- Job: stop the plastic nose of a low robot from being pushed back into the two cameras behind it.
- Datum: x forward from the outer face of the chassis's front wall, z up from the ground, y from the centre line.
- The front wall is 3 mm steel. The part is joined to it for good.
- The nose's inner face slopes back above its tip: it passes x 54, z 67 and x 40, z 82.
- Below is an insulating block, its top at z 62.5. Charging contacts, live at the dock, stand at y 21 and beyond, on both sides.
- Above z 83 the space belongs to the cameras' mounting plate.
- Load: 2 kN straight back, from driving slowly into a post.
- Dry indoor use, 1,500 a year.

There are about 20 mm of height between the block and the camera plate, and charging contacts on either side. A thin upright plate on the centre line uses that space best and stays more than 18 mm from both contacts.

It is 5 mm S355, laser-cut, running from z 64 to z 81 and reaching 53 mm forward. Its front edge slopes like the nose and lies about 1.5 mm behind it, so the plastic bears along the slope and not on a point.

The push alone stresses the plate little: 2,000 / (5 x 17) = 24 MPa at full height, and 50 MPa near the tip, where 8 mm of height is left. But the edge leans back by 44 degrees, so the nose also presses it down, with 1.3 kN at a friction of 0.2. That acts about 46 mm from the wall and bends the plate there: 1,300 x 46 / (5 x 17² / 6) = 248 MPa, or 272 MPa with the push, against a yield of 355 MPa. With no friction it would be 1.9 kN and 387 MPa: the plate's lower edge would yield, but the 87 N m stay below the 128 N m at which the whole section gives way. The weld must run the full height on both sides of the plate. A bent bracket would add cost and gain nothing.

A 9 mm high tab fits a slot in the wall, which sets height and direction while it is welded.

The part in FreeCAD (millimetres):

```python
"""Nose stay, drawn flat as it is cut. X is forward from the robot's middle, with the wall's outer face at 333; Y is the height above the ground; Z is the thickness, from 0 to 5."""

import FreeCAD as App
import Part
from FreeCAD import Vector

HALF_L = 397
NOSE_TIP = (395, 66, 61)
SCOOP_X = 372
MEDIUM = 5
CORE_X = HALF_L - 64
TAB = (16, 2.5)
NOSE_STAY_Z = (64, 81)


def blank_nose_stay():
    """Takes a knock on the nose before it reaches the cameras."""
    low, high = NOSE_STAY_Z
    points = [
        (CORE_X, low),
        (NOSE_TIP[0] - 9, low),
        (NOSE_TIP[0] - 9, low + 2),
        (SCOOP_X - 0.5, high),
        (CORE_X, high),
        (CORE_X, high - 4),
        (CORE_X - TAB[1], high - 4),
        (CORE_X - TAB[1], low + 4),
        (CORE_X, low + 4),
    ]
    return Part.Face(Part.makePolygon([Vector(x, y, 0) for x, y in [*points, points[0]]]))


result = blank_nose_stay().extrude(Vector(0, 0, MEDIUM))
Part.show(result)
```
